The head of a sack manipulator turns under its ropes on this upright pin. Heights count from the top of the head's handle plate, which the pin must not touch. Two sealed 6004 bearings, 20 x 42 x 12, sit one on the other from 11 to 35 mm in a housing that is open below, and the head's weight pushes their inner rings down. At 245 mm a 10 mm cross pin joins it to a rocker, a beam 25 mm high with a 23 mm bore, which must tilt 8° either way round it. The pull is 526 N; if a rope breaks, the rocker leans on the pin with 27 N m. Sixty a year.

The head hangs on the lower bearing's inner ring, so the pin has a 26 mm collar under it, 8 mm thick and 3 mm clear of the handle plate. Both bearings must then come on from the far end, over more than 200 mm of shank. I make the shank 19 mm, so they pass loosely, and only a 28 mm long seat is 20 mm across, with a tapered lead. A circlip groove closes the stack at 35 mm.

The 19 mm also suits the rocker: in its 23 mm bore it allows 8.5° of tilt. The 27 N m bend it at 27,000/673 = 40 MPa, and a little over 50 at the reamed cross hole. C45 has plenty in hand.

The pin is 258 mm long and slender, so it is turned on the tailstock. Seat and cross hole are masked when it is zinc plated, to keep their fits.

CAD program (build123d, mm):

```python
"""Swivel pin."""

from build123d import *

OUT = (1, 0, 0)
ROCKER_Z = 1622
SWIVEL_D = 20
SHANK_D = 19
SWIVEL_SEAT = 11
BELL_Z = 1110
BELL_H = 89
DECK_T = 6
DECK_Z = BELL_Z + BELL_H + DECK_T
FRAME_H = 166
FRAME_TOP = DECK_Z + FRAME_H
ARM_T = 6


def rod(d, at, way, length, mode=Mode.ADD):
    with Locations(Plane(at, z_dir=way)):
        Cylinder(d / 2, length, align=(Align.CENTER, Align.CENTER, Align.MIN), mode=mode)


def hole(d, at, way, depth):
    rod(d, at, way, depth, Mode.SUBTRACT)


def outside(start, *steps, edge=0.5):
    """A stepped shaft about Z from (diameter, end) pairs, with its edges chamfered."""
    points = [(0, start)]
    for k, (d, end) in enumerate(steps):
        before, after = (steps[k - 1][0] if k else 0), (steps[k + 1][0] if k + 1 < len(steps) else 0)
        points += [(d / 2 - edge, start), (d / 2, start + edge)] if d > before else [(d / 2, start)]
        points += [(d / 2, end - edge), (d / 2 - edge, end)] if d > after else [(d / 2, end)]
        start = end
    spun(points + [(0, start)])


def spun(points, mode=Mode.ADD):
    revolve(Face(Wire.make_polygon([(r, 0, z) for r, z in points])), Axis.Z, mode=mode)


def ring(bore, d, z0, z1, mode=Mode.ADD):
    spun([(bore / 2, z0), (d / 2, z0), (d / 2, z1), (bore / 2, z1)], mode)


SWIVEL_Z = FRAME_TOP + ARM_T

eye = ROCKER_Z - SWIVEL_Z
with BuildPart() as pin:  # the bearings pass the shank loosely; their seat is h6, and masked for plating
    outside(3, (26, SWIVEL_SEAT), (SHANK_D, eye + 16))
    spun([(0, SWIVEL_SEAT), (SWIVEL_D / 2, SWIVEL_SEAT), (SWIVEL_D / 2, SWIVEL_SEAT + 28), (SHANK_D / 2, SWIVEL_SEAT + 30), (0, SWIVEL_SEAT + 30)])
    ring(19, SWIVEL_D, SWIVEL_SEAT + 24, SWIVEL_SEAT + 25.3, Mode.SUBTRACT)  # DIN 471 20
    hole(10, (-SWIVEL_D, 0, eye), OUT, 2 * SWIVEL_D)

result = pin.part
```
